Two camera housings, about 2 kg each, hang on the ends of one cross shaft and tilt together. Design that shaft. z = 0 is the head's middle; both ends are alike.

- Bearings 25 x 37 x 7, inner rings at z = 70 to 77, pressed on.
- Lip seals for a 25 mm shaft, at 83 to 90.
- Housing hubs, 22 mm bore, from 91 to 111, each with an M5 set screw at 105, and sealed on the shaft by a 19 x 1.5 O-ring.
- A drive hub, 28 mm bore, from −15 to 16, with an M5 set screw at −10.

Two 4 mm camera leads enter at z = 30 through a bush 13.45 mm across, on the set screws' side, and leave at the ends. The housings' centres lie at ±144; one may carry 0.5 kg more. Torque is limited to 4.5 N m. The ends are outdoors. 100 a year.

The leads decide the section: the shaft is hollow, with a 14 mm bore for two 4 mm leads and their bends. Turned from 303 stainless, it needs no coating, which the lip seals would wear through.

Diameters fall toward the ends so that everything slides on from outside. The middle is 27.97 mm for the drive hub and ends in shoulders at z = ±70 for the bearings. Their journals are 25.01 mm, a light press. The seal tracks beyond are 24.9 mm, so the bearings pass over them freely. The lip seals need help: the step up to their tracks at ±91 has only a 0.5 mm chamfer, on which a lip can fold. Fit them over a thin tapered sleeve, 22 mm inside and 25 mm outside, pushed on the shaft's end. The last 20 mm at each end are 21.97 mm for the housing hubs.

O-ring grooves at ±96, 2 mm wide, go down to 19.6 mm. That is the thinnest wall, 2.8 mm. About 25 N at a lever of 48 mm makes 1.2 N m there, over 547 mm³: 2 MPa. The 4.5 N m of torque, over 1094 mm³, adds 4 MPa of shear. Together that is about 7 MPa, and 303 yields at about 190.

Flats 1 mm deep at −10 and ±105 give the set screws a seat and keep their burrs from jamming the hubs. A 13.5 mm hole at z = 30 goes through one wall only.

CAD program (OpenSCAD, mm):

```openscad
// Tilt shaft.

$fn = 96;

SIDES = [-1, 1];
EDGE = 0.5;  // chamfered corners

BARREL_X = 84;
// the journals are k5; the bearings pass freely over the seals' tracks
JOURNAL = 25.01;
SEAL_TRACK = 24.9;
SEAT = 28;
SHAFT_END = 22;
SHAFT_BORE = 14;
BEARING_W = 7;
// the 1.5 mm O-rings are squeezed by a fifth
SEAL_GAP = 1.2;
SEAL_GROOVE = 2;

SET_Z = -10;
FLAT_W = 8;
FLAT_DEEP = 1;

CAP_T = 6;
CAP_IN = 70;
CAP_OUT = BARREL_X + CAP_T;
HUB_IN = CAP_OUT + 1;
SHAFT_TIP = 111;
JOURNAL_END = CAP_IN + BEARING_W + 1;

SEAT_R = (SEAT - 0.03) / 2;
END_R = (SHAFT_END - 0.03) / 2;
SEAT_EDGE = min(EDGE, (SEAT_R - JOURNAL / 2) / 3);
TRACK_EDGE = min(EDGE, (SEAL_TRACK / 2 - END_R) / 3);

// (radius, height) from the seat to the tip and back to the bore
TILT_PROFILE = [
    [SEAT_R, CAP_IN - SEAT_EDGE],
    [SEAT_R - SEAT_EDGE, CAP_IN],
    [JOURNAL / 2, CAP_IN],
    [JOURNAL / 2, JOURNAL_END - 0.5],  // a step this small is a short cone
    [SEAL_TRACK / 2, JOURNAL_END + 0.5],
    [SEAL_TRACK / 2, HUB_IN - TRACK_EDGE],
    [SEAL_TRACK / 2 - TRACK_EDGE, HUB_IN],
    [END_R, HUB_IN],
    [END_R, SHAFT_TIP - EDGE],
    [END_R - EDGE, SHAFT_TIP],
    [SHAFT_BORE / 2 + EDGE, SHAFT_TIP],
    [SHAFT_BORE / 2, SHAFT_TIP - EDGE]
];

SHAFT_SEALS = [for (s = SIDES) [SHAFT_END, s * (HUB_IN + 5)]];
HUB_SET = 105;
TILT_FLATS = [[SET_Z, SEAT], [-HUB_SET, SHAFT_END], [HUB_SET, SHAFT_END]];

CABLE_Z = 30;
CABLE_D = 13.5;
CABLE_DEEP = 11.4;

// Revolves a profile and its mirror image below z = 0.
module turned(half) {
    rotate_extrude()
        polygon(concat(half, [for (i = [len(half) - 1:-1:0]) [half[i][0], -half[i][1]]]));
}

// The O-ring's groove, centred at z, in a spigot that enters a bore.
module seal_groove(bore_d, z) {
    translate([0, 0, z - SEAL_GROOVE / 2])
        rotate_extrude()
            translate([bore_d / 2 - SEAL_GAP, 0])
                square([SEAL_GAP + 1, SEAL_GROOVE]);
}

// A flat for a set screw, on the -x side of a shaft along z.
module flat(z, d) {
    translate([-d, -d, z - FLAT_W / 2])
        cube([d / 2 + FLAT_DEEP, 2 * d, FLAT_W]);
}

difference() {
    turned(TILT_PROFILE);

    for (seal = SHAFT_SEALS)
        seal_groove(seal[0], seal[1]);

    for (spot = TILT_FLATS)
        flat(spot[0], spot[1]);

    // for the cables
    translate([-SEAT / 2 - 1, 0, CABLE_Z])
        rotate([0, 90, 0])
            cylinder(d = CABLE_D, h = CABLE_DEEP + 2);
}
```
